Needed: 300 a year of the rod that pushes a load roller down inside a pallet truck's fork.

Distances run along the rod's axis from the roller arm's pin, toward the lift lever's pin at 965 mm.

- Arm end: a Ø20 pin between two cranks 32 mm apart. The pin turns in the cranks and must stay fast in the rod.
- Lever end: an M20 × 2.5 adjusting screw. Its tip is at 826 mm and its hexagon starts at 873 mm; both shift 7.5 mm either way. A 10 mm lock nut sits between hexagon and rod.
- Load: 34 kN of thrust, at every lift.
- Forks raised: the arm's fixed Ø20 pivot pin lies 25 mm along, 20 mm below the axis.
- Forks lowered: the axis is 68 mm above the floor at the arm and 39 mm at the lever. The fork's roof is at 77 mm from 74 to 102 mm along, then at 79 mm.
- Width inside the fork: 129 mm.
- Floor dust and splashes.

This is a strut that must be slim at one end. At the pivot pin only 20 - 10 = 10 mm lies below the axis, so the neck is 15 mm high and clears the pin by about 2.5 mm. A bar that slim all along would buckle at π²EI/L² = 19 kN. So the rod is 34 mm high over most of its length and tapers only toward the arm, keeping about 3 mm under the roof.

One thickness, 30 mm, lets it be plasma cut from S355 plate. It leaves 1 mm a side between the cranks, and the neck carries 34,000/(15 × 30) = 76 MPa.

The tapped end stands at 850 mm. That leaves 23 mm to the hexagon for the nut and the adjustment. The end is faced square for the nut, and its thread is 36 mm deep, since the screw enters up to 31.5 mm. The eye is reamed to 20 mm and cross drilled 5 mm for a spring pin that holds the rod's own pin fast.

The part in FreeCAD (millimetres):

```python
"""Push rod. From its tapped end to its eye in the roller arm."""

import math

import FreeCAD as App
import Part
from FreeCAD import Vector

PIN_D = 20
ROD_T = 30
ROD_H = 34
ROD_NECK = 15
ROD_EYE_R = 15
ROD_BAR_L = 850
ADJUSTER_D = 20
ROD_THREAD = 36
X, Y, Z = Vector(1, 0, 0), Vector(0, 1, 0), Vector(0, 0, 1)
SIDES = (-1, 1)
PITCH = {3: 0.5, 4: 0.7, 5: 0.8, 6: 1, 8: 1.25, 10: 1.5, 12: 1.75, 20: 2.5}


def rounded(before, corner, after, r):
    """Start, middle and end of the arc that rounds a corner."""
    u = (before - corner).normalize()
    v = (after - corner).normalize()
    half = u.getAngle(v) / 2
    setback = r / math.tan(half)
    middle = corner + (u + v).normalize() * (r / math.sin(half) - r)
    return corner + u * setback, middle, corner + v * setback


def tapped(d, start, way, depth):
    """Blind coarse threads, drilled three pitches deeper."""
    drill = round(d - PITCH[d] + 0.01, 1)
    return [
        Part.makeCylinder(d / 2, depth, start, way),
        Part.makeCylinder(drill / 2, depth + 3 * PITCH[d], start, way),
    ]


def lead_in(d, mouth, way, size=0.5):
    return Part.makeCone(d / 2 + size, d / 2, size, mouth, way)


def pivot_bore(d, y, z, width):
    """Reamed bore along x through a piece of that width, with a lead-in at each end."""
    bore = Part.makeCylinder(d / 2, width, Vector(-width / 2, y, z), X)
    return [bore] + [lead_in(d, Vector(s * width / 2, y, z), X * -s) for s in SIDES]


def push_rod_blank(stock=0):
    """stock: what is faced off its end, so that the lock nut has a square seat."""
    x = -ROD_T / 2
    neck = ROD_NECK / 2
    # 8 mm fillets between the neck and the eye
    fillet_z = neck + 8
    fillet_y = ROD_BAR_L - math.sqrt((ROD_EYE_R + 8) ** 2 - fillet_z ** 2)
    centre = Vector(x, fillet_y, fillet_z)
    eye = Vector(x, ROD_BAR_L, 0)

    end = Vector(x, -stock, ROD_H / 2)
    shoulder = Vector(x, ROD_BAR_L - 320, ROD_H / 2)
    neck_start = Vector(x, ROD_BAR_L - 70, neck)
    neck_end = Vector(x, fillet_y, neck)
    on_eye = eye + (centre - eye).normalize() * ROD_EYE_R
    toward = ((neck_end - centre) + (on_eye - centre)).normalize()
    a = rounded(end, shoulder, neck_start, 100)
    b = rounded(shoulder, neck_start, neck_end, 100)

    # two points make a line, three an arc
    top = [
        (end, a[0]),
        a,
        (a[2], b[0]),
        b,
        (b[2], neck_end),
        (neck_end, centre + toward * 8, on_eye),
    ]
    bottom = [[Vector(p.x, p.y, -p.z) for p in points[::-1]] for points in top[::-1]]
    tip = (on_eye, Vector(x, ROD_BAR_L + ROD_EYE_R, 0), bottom[0][0])
    back = (bottom[-1][-1], end)

    edges = []
    for points in top + [tip] + bottom + [back]:
        curve = Part.Arc(*points) if len(points) == 3 else Part.LineSegment(*points)
        edges.append(curve.toShape())
    return Part.Face(Part.Wire(edges)).extrude(X * ROD_T)


piece = push_rod_blank()
cuts = tapped(ADJUSTER_D, Vector(0, 0, 0), Y, ROD_THREAD)
cuts += pivot_bore(PIN_D, ROD_BAR_L, 0, ROD_T)
cuts.append(Part.makeCylinder(5 / 2, 2 * ROD_EYE_R, Vector(0, ROD_BAR_L, -ROD_EYE_R), Z))
for tool in cuts:
    piece = piece.cut(tool)

result = piece.removeSplitter()
Part.show(result)
```
